- Two toy building blocks, each 8 mm thick, stand edge to edge with a 4 mm gap. This piece fills the gap and ties them together.
- Datum: middle of the gap and of the row.
- Pegs of the first block: at ±8, ±24 and ±40 mm along the row.
- Pegs of the second block, from the other side: at 0, ±16 and ±32 mm.
- Every peg is 3.4 mm long, 4.43 mm across the blocks' thickness and 4.0 mm along the row. It should grip with about 11 N.
- The piece must not stand proud of the blocks' 8 mm faces.
- Load: a 400 g figure, lifted and pulled apart by a child.
- Indoor use. Four to a robot, 400,000 a year.

The pegs arrive from both sides in turn, so eleven through holes on an 8 mm pitch take them all, and the piece has no right or wrong way round. It is injection moulded in ABS, like a block, so the press fit feels the same.

- It is 4 mm thick to fill the gap. A 3.4 mm peg stops short of the far face.
- It is 7.6 mm wide, which keeps it 0.2 mm inside each face of the blocks and leaves 1.6 mm beside a hole.
- It is 89 mm long, 4.5 mm past the end holes.
- The holes are 4.4 mm and straight apart from a 0.3 mm lead-in at each face, so a peg grips equally from either side.

Between the holes, slots 1.2 mm wide are sunk from both faces to a 1.6 mm web. They thin the lumps of plastic that would otherwise sink. The mould parts in the middle plane.

CAD program (CadQuery, mm):

```python
"""Link frame."""

import cadquery as cq

PITCH = 8
HOLE = 4.4
LEAD_IN = 0.3
DRAFT = 1
BLOCK = 8  # thickness of a block
WEB = 2
FRAME = 4  # thickness of a frame
LINK_MARGIN = 4.5


link = (
    cq.Workplane("XY")
    .rect(10 * PITCH + 2 * LINK_MARGIN, BLOCK - 0.4)
    .extrude(FRAME / 2, taper=DRAFT)
    .faces(">Z")
    .workplane()
    .rarray(PITCH, 1, 10, 1)  # cored between the holes
    .rect(1.2, BLOCK - 3)
    .cutBlind(-(FRAME - WEB + 0.4) / 2)
    .mirror("XY", union=True)
)

# holes with a lead-in at both ends
link = (
    link.faces(">Z")
    .workplane(origin=(0, 0, 0))
    .rarray(PITCH, 1, 11, 1)
    .hole(HOLE)
    .edges("%CIRCLE")
    .chamfer(LEAD_IN)
)

result = link
```
